Datum: the lower face of a ball bearing on the turret's axis; z up, in mm.
- Joins a small robot arm's turret to the bearing's inner ring and passes on a servo's turning.
- Bearing: bore 30, 7 high; inner ring 34.2 outside.
- Turret: floor at z 10.4, with a central recess 8 across and 1.8 deep, and three 3.4 holes evenly spaced at radius 11.5, one of them opposite the horn's arm, for 2.9 x 9.5 tapping screws whose tips reach z 4.3. A loose ring fills the space between bearing and floor.
- Servo horn: hub 7.2 across, one tapered arm reaching 16, top at z −1.6. Its screw head, 3.8 across, rises to z 0.1.
- The horn must carry no weight or tilt.
- Room below the bearing: 39 across, down to z −5.8.
- Torque: 0.18 N m stalled, over half a turn.
- 100 a year.

The horn may turn the hub but not carry it. A pocket in the underside follows the horn's outline with 0.1 mm of play, and leaves 0.6 mm free above it. The bearing alone sets the height. At about 14 mm out, the stalled servo presses on the pocket's side with 0.18/0.014 = 13 N.

The 37 mm flange is wide enough for the horn's arm and leaves 1 mm to the opening. Its edge slopes away from the bearing, so it touches only the inner ring.

The 29.8 mm body ends at z 10.2, 0.2 mm under the turret, so the three tapping screws clamp the ring first. A 7.8 mm pilot centres the turret, and a 4.4 mm bore clears the horn's screw.

It is printed in PLA on its flange. Small steps in the pocket's roof let the printer bridge round the bore.

CAD program (OpenSCAD, mm):

```openscad
/* Turret hub. Its flange draws the bearing's inner ring and the spacer up against the turret; the horn keys into its underside, free along the axis.

The solid's z = 0 is the flange's underside, 4 mm below the bearing's lower face. TURRET_Z, BASE_TOP, BEARING_TOP, BEARING_Z and HUB_Z are heights above the ground. */

$fn = 96;
eps = 0.01;

PILOT_29 = 2.3;
HEAD_POCKET_20 = 4.4;
PUSH_PLAY = 0.1;  // all round a horn, bearing or pilot that is pushed home
LEAD_IN = 0.4;  // chamfers on spigots
MOUTH = 0.3;  // chamfers in holes
LAYER = 0.2;
PILOT_L = 9;
HORN_HUB_D = 7.2;
HORN_REACH = 16;
HORN_POCKET = 2.4;
TURRET_Z = 144;
BASE_TOP = TURRET_Z - 2 * LAYER;
BEARING_D = 30;
BEARING_B = 7;
BEARING_LAP = 1.5;
CAP_T = 4;
CAP_SEAT = 1;
NIP = 0.2;
BEARING_TOP = BASE_TOP - CAP_T + CAP_SEAT;
BEARING_Z = BEARING_TOP - BEARING_B;
HUB_FLANGE_D = 37;
HUB_FLANGE_T = 4;
HUB_PILOT_D = 8;
HUB_PILOT_H = 1.6;
HUB_SCREW_R = 11.5;
HUB_Z = BEARING_Z - HUB_FLANGE_T;
HORN_FLOAT = 0.6;  // over the horn in the hub: the bearing alone sets the turret's height

INNER_SHOULDER_R = BEARING_D / 2 + BEARING_LAP;

r = BEARING_D / 2 - PUSH_PLAY;
top = TURRET_Z - NIP - HUB_Z;
pilot_r = HUB_PILOT_D / 2 - PUSH_PLAY;
rim = HUB_FLANGE_T - 1;
pocket = HORN_POCKET + HORN_FLOAT;

// A slot and a square, one layer each, let the printer bridge round a hole in a pocket's roof.
module roof_steps(hole, pocket) {
    translate([0, 0, -eps]) {
        linear_extrude(LAYER + eps)
            intersection() {
                circle(d = pocket);
                square([pocket + 1, hole + 0.1], center = true);
            }
        linear_extrude(2 * LAYER + eps)
            square(hole + 0.1, center = true);
    }
}

module horn_plan(play = 0) {
    tip = HORN_REACH - 1.7;
    circle(HORN_HUB_D / 2 + play);
    polygon([[0, -2.6 - play], [tip, -1.7 - play], [tip, 1.7 + play], [0, 2.6 + play]]);
    translate([tip, 0])
        circle(1.7 + play);
}

// A screw's pilot hole, down from z = 0, with a chamfered mouth.
module screw_pilot() {
    translate([0, 0, -PILOT_L])
        cylinder(h = PILOT_L + eps, d = PILOT_29);
    translate([0, 0, -MOUTH])
        cylinder(h = MOUTH + eps, r1 = PILOT_29 / 2, r2 = PILOT_29 / 2 + MOUTH + eps);
}

difference() {
    rotate_extrude()
        polygon([
            [0, 0], [HUB_FLANGE_D / 2, 0], [HUB_FLANGE_D / 2, rim],
            [INNER_SHOULDER_R, HUB_FLANGE_T], [r, HUB_FLANGE_T],
            [r, top - LEAD_IN], [r - LEAD_IN, top], [pilot_r, top],
            [pilot_r, top + HUB_PILOT_H - LEAD_IN],
            [pilot_r - LEAD_IN, top + HUB_PILOT_H], [0, top + HUB_PILOT_H]
        ]);

    translate([0, 0, -eps])
        linear_extrude(pocket + eps)
            horn_plan(PUSH_PLAY);

    // clear of the head of the horn's screw
    translate([0, 0, -eps])
        cylinder(h = top + HUB_PILOT_H + 2 * eps, d = HEAD_POCKET_20);

    translate([0, 0, pocket])
        rotate([0, 0, 90])
            roof_steps(HEAD_POCKET_20, HORN_HUB_D + 2 * PUSH_PLAY);

    for (k = [0:2])
        rotate([0, 0, 60 + k * 120])
            translate([HUB_SCREW_R, 0, top])
                screw_pilot();
}
```
